- Carries one end of a treadmill drum on its bearing; the axle stands still and the hub turns at up to 470 rpm.
- Drum: aluminium, with a 190 mm bore at the hub's seat.
- Bearing: 6208-2RS C4, 40 x 80 x 18 mm; its extra internal clearance allows for a tight outer ring. Its outer ring must neither creep nor lift when the drum warms by 40 K.
- A flat 3 mm retainer covers the outward face, held by four M6 screws on a 104 mm circle. It has to clamp the ring even if the bearing is slightly narrow.
- Radial load 5.2 kN, from belt tension at peak drive plus a runner's footfall.
- The finished drum is balanced, and the hub must offer places for trimming.
- 150 needed a year.

The drum is aluminium, so the hub is too: both grow alike and the joint stays tight. It is turned from 6061-T6 bar, 190.1 mm across, and shrunk into the warmed drum. Heating the drum by 100 K opens its bore by about 0.4 mm.

The bearing seat is bored 0.04 to 0.05 mm smaller than the measured outside diameter of the bearing that it takes. It is drawn at 79.955 mm, for a ring of exactly 80 mm. Aluminium outgrows the steel ring by 11e-6 x 80 x 40 = 0.035 mm over 40 K, so 0.005 to 0.015 mm of squeeze is left when warm. A fixed seat of 79.96 mm would not do: a 6208's ring may be 0.013 mm smaller than 80 mm, which leaves 0.027 mm of squeeze when cold and 0.008 mm of play when warm, so the ring could creep. The shrink fit closes the seat by some thousandths of a millimetre, so its last cut is taken with the hub in the drum. The seat's size is then marked on the hub, and a spare bearing is measured and picked to suit it. The seat is 17.8 mm deep, which leaves the ring 0.2 mm proud for the retainer to grip. Behind it a shoulder with a 72 mm bore backs the outer ring only. That makes the hub 26 mm wide.

Pressure under the bearing is 5,200 / (80 x 17.8) = 3.7 MPa, so nothing needs to be thicker. Six M8 threads on a 144 mm circle take set screws as balancing weights.

CAD program (build123d, mm):

```python
"""Drum hub."""

from math import cos, radians, sin
from build123d import *

DRUM_SEAT = 190
BALANCE_R = 72
HUB_W = 26
BEARING_D = 80
DRUM_BEARING_W = 18
SHOULDER_BORE = 72
RETAINER_SCREW_R = 52
RETAINER_NIP = 0.2  # each outer ring stands so far out of its hub, and the retainer clamps even the narrowest one
HEAD_THREAD = 36
THREAD_PITCH = {3: 0.5, 4: 0.7, 5: 0.8, 6: 1, 8: 1.25, 10: 1.5, 12: 1.75, HEAD_THREAD: 1.5}
ON = (Align.CENTER, Align.CENTER, Align.MIN)


def ring_of(radius, angles=(45, 135, 225, 315), centre=(0, 0)):
    return [(centre[0] + radius * cos(radians(a)), centre[1] + radius * sin(radians(a))) for a in angles]


def barrel(diameter, z0, z1, points=((0, 0),), plane=Plane.XY, mode=Mode.ADD):
    """Cylinders from z0 to z1 along the normal of a plane."""
    with Locations(*[plane.location * Pos(x, y, z0) for x, y in points]):
        Cylinder(diameter / 2, z1 - z0, align=ON, mode=mode)


def bore(diameter, z0, z1, points=((0, 0),), plane=Plane.XY):
    barrel(diameter, z0, z1, points, plane, Mode.SUBTRACT)


def tapped(size, depth, points=((0, 0),), plane=Plane.XY):
    """Blind threads that go in against the normal of a plane, drilled three pitches deeper."""
    bore(size, -depth, 0, points, plane)
    bore(round(size - THREAD_PITCH[size], 1), -depth - 3 * THREAD_PITCH[size], 0, points, plane)


def turned(profile, mode=Mode.ADD):
    """Revolves (radius, z) points about Z."""
    revolve(Face(Wire.make_polygon([(r, 0, z) for r, z in profile])), Axis.Z, mode=mode)


def hub_bore(width):
    """Bearing seat, shoulder and the retainer's threads, from the face z = 0 down."""
    r, depth = BEARING_D / 2 - 0.0225, DRUM_BEARING_W - RETAINER_NIP  # for a full-size ring; bored in the drum to 0.04 to 0.05 under the measured ring, it stays tight over 40 K of warming
    turned([(0, 0), (r + 1, 0), (r, -1), (r, -depth), (SHOULDER_BORE / 2, -depth),
            (SHOULDER_BORE / 2, -width), (0, -width)], Mode.SUBTRACT)
    tapped(6, 12, ring_of(RETAINER_SCREW_R))
    tapped(8, 16, ring_of(BALANCE_R, range(0, 360, 60)))  # for balancing screws


r = DRUM_SEAT / 2 + 0.05  # shrunk into the drum
with BuildPart() as hub:
    turned([(0, 0), (r - 1, 0), (r, -1), (r, 2 - HUB_W), (r - 0.5, -HUB_W), (0, -HUB_W)])
    hub_bore(HUB_W)

result = hub.part
```
